A dead robot of 554 kg, load included, must be hauled home by its stern.

- The eye is welded to the upright part of a 5 mm steel stern plate, flat from 207 to 331 mm above the ground.
- It takes bow shackles of 1 t and 1.5 t. The smaller has 16.8 mm between its ears; the larger has a 12.7 mm pin and ears 27 mm across, which must clear the stern.
- Pull: 6 kN, snatching included, up to 30 degrees off straight back in any direction.
- Outdoors, painted with the hull. Nothing may catch a hand or a rope.
- 60 a year.

The smaller shackle limits the thickness and the larger one sets the hole. A 16 mm plate enters 16.8 mm with paint on it as long as it measures no more than 16.5 mm; rolled plate may come about 1 mm over, so it is measured before it is cut. A 14 mm hole takes the 12.7 mm pin.

The hole's centre stands 21 mm off the stern, because of the larger shackle's ears, 13.5 mm in radius, and the weld. At 15 mm the ears would pass the bare plate by 1.5 mm, but fillets with 5 mm legs along the sides of the foot would stand up to 3.5 mm in their way, and that shackle wouldn't go on. At 21 mm the ears clear the fillets by 2.5 mm. The eye is round, 14 mm in radius, which leaves 7 mm of metal beside the hole: 6 kN over 2 x 7 x 16 mm is 27 MPa.

From there the outline widens in straight lines to a foot 38 mm high, starting at the lower end of the flat. A pull 30 degrees sideways is the worst. The shackle can't swing that way on its pin, so the 3 kN across act at its bow, 50 mm behind the hole's centre and 71 mm from the stern. They bend the foot with 213 N m, which together with the pull straight back makes about 147 MPa. Beside the hole, the rims of the shackle's ears bend the plate with some 95 N m, which makes about 183 MPa with the pull. Plain S235 yields at 235 MPa, so it holds, and it welds well to the stern.

The outline is laser-cut, the hole drilled, and the piece tumbled to take off the sharp edges.

CAD program (CadQuery, mm):

```python
"""Tow eye. The origin is the hole's centre, on one side of the plate; x points forward to the stern, y up.

STERN_Y, TOW_EYE and TOW_FOOT are places on the robot: forward along it, and above the ground.
"""

import math
import cadquery as cq

STERN_Y = -635
TOW_EYE, TOW_EYE_R, TOW_HOLE, TOW_T, TOW_FOOT = (-656, 221), 14, 14, 16, (207, 245)  # for the bow shackles of 1 and 1.5 t, RR-C-271; the larger one's ears clear the foot's fillets by 2.5


def towards(point, length, angle):
    return point[0] + length * math.cos(math.radians(angle)), point[1] + length * math.sin(math.radians(angle))


def bearing_of(a, b):
    return math.degrees(math.atan2(b[1] - a[1], b[0] - a[0]))


foot = [(STERN_Y - TOW_EYE[0], z - TOW_EYE[1]) for z in TOW_FOOT]
touch = [towards((0, 0), TOW_EYE_R, bearing_of((0, 0), p) + way * math.degrees(math.acos(TOW_EYE_R / math.hypot(*p)))) for p, way in zip(foot, (-1, 1))]

result = (
    cq.Workplane("XY")
    .moveTo(*touch[0])
    .lineTo(*foot[0])
    .lineTo(*foot[1])
    .lineTo(*touch[1])
    .threePointArc((-TOW_EYE_R, 0), touch[0])
    .close()
    .moveTo(0, 0)
    .circle(TOW_HOLE / 2)
    .extrude(TOW_T)
)
```
